A joint's angle is read by a magnetic sensor on one side, while the turning output is a cap on the far side. We need the link that carries a 6 × 2.5 mm magnet from the cap back to the sensor, through a hollow motor shaft.

Distances along the axis, from the sensor board's face:

- magnet's face at 2.2
- motor shaft's bore: 8.5 from 4 to 7, then a plastic bush of 4.1 bore from 7 to 11, then 4.6 or more
- cap: a 4.0 pilot from 51.5 to 53.5, then an M3 thread through to its outer face at 58

The shaft and its bush spin at up to 2,100 rpm; the cap turns a hundred times slower. The magnet must stay within 0.1 of the axis, and nothing may disturb its field. The part goes in from the sensor's side. There is no load but the bush's friction. Make 100 a year, two per exoskeleton.

Brass does not disturb the magnet's field, runs well in a plastic bush and turns cleanly, so the rod is turned and threaded from C360 bar.

The shank is 3.97 mm. That leaves 0.03 in the cap's pilot and 0.13 in the bush. Half of 0.13, carried on to the magnet's face, is about 0.07 mm off the axis. The magnet's play in its seat can add 0.025, which makes just under the 0.1 allowed.

The shank's shoulder lands on the pilot's floor and so fixes the magnet's distance. Behind it a relief 2.3 in diameter lets the M3 thread run out, and the end stops 0.2 short of the cap's face. The head is 7.8 across, which clears the 8.5 bore and ends 0.5 before the bush. Its seat, 6.05 wide and 1.5 deep, leaves 1 mm of the magnet standing out. Two 1.2 mm holes in the seat's floor take a pin driver; the magnet then covers them.

CAD program (FreeCAD, mm):

```python
"""Encoder rod. A pin driver screws it down on its shoulder in the cap's pilot. The sensor board's face lies at z = -1.5."""

import math
import FreeCAD as App
import Part
from FreeCAD import Vector

DRILL_POINT = 118
HIP_LENGTH = 56
ROD_D = 4
MAGNET = (6, 2.5)
HIP_MAGNET_Z = 0.7
ROD_SEAT = 52


def polar(r, angle):
    return r * math.cos(math.radians(angle)), r * math.sin(math.radians(angle))


def bolt_circle(d, count, first):
    return [polar(d / 2, first + 360 * k / count) for k in range(count)]


def land(d, z0, z1):
    """A cylinder on the z axis from z0 to z1."""
    return Part.makeCylinder(d / 2, z1 - z0, Vector(0, 0, z0))


def drill(d, x, y, z, depth):
    """A blind drilled hole that goes up from z, with its drill point."""
    point = d / 2 / math.tan(math.radians(DRILL_POINT / 2))
    hole = Part.makeCylinder(d / 2, depth, Vector(x, y, z))
    return hole.fuse(Part.makeCone(d / 2, 0, point, Vector(x, y, z + depth)))


ROD_RELIEF = (2.3, ROD_SEAT, ROD_SEAT + 1.5)
bottom = HIP_MAGNET_Z + 1
pocket_end = HIP_MAGNET_Z + MAGNET[1]

head = land(7.8, bottom, 5)
rod = head.multiFuse([
    land(ROD_D - 0.03, 5, ROD_SEAT),
    land(*ROD_RELIEF),
    land(3, ROD_RELIEF[2], HIP_LENGTH + 0.3),
])

# Magnet pocket, with two holes for the pin driver in its floor
rod = rod.cut(land(MAGNET[0] + 0.05, bottom, pocket_end))
for x, y in bolt_circle(4, 2, 0):
    rod = rod.cut(drill(1.2, x, y, pocket_end, 1))

result = rod.removeSplitter()
Part.show(result)
```
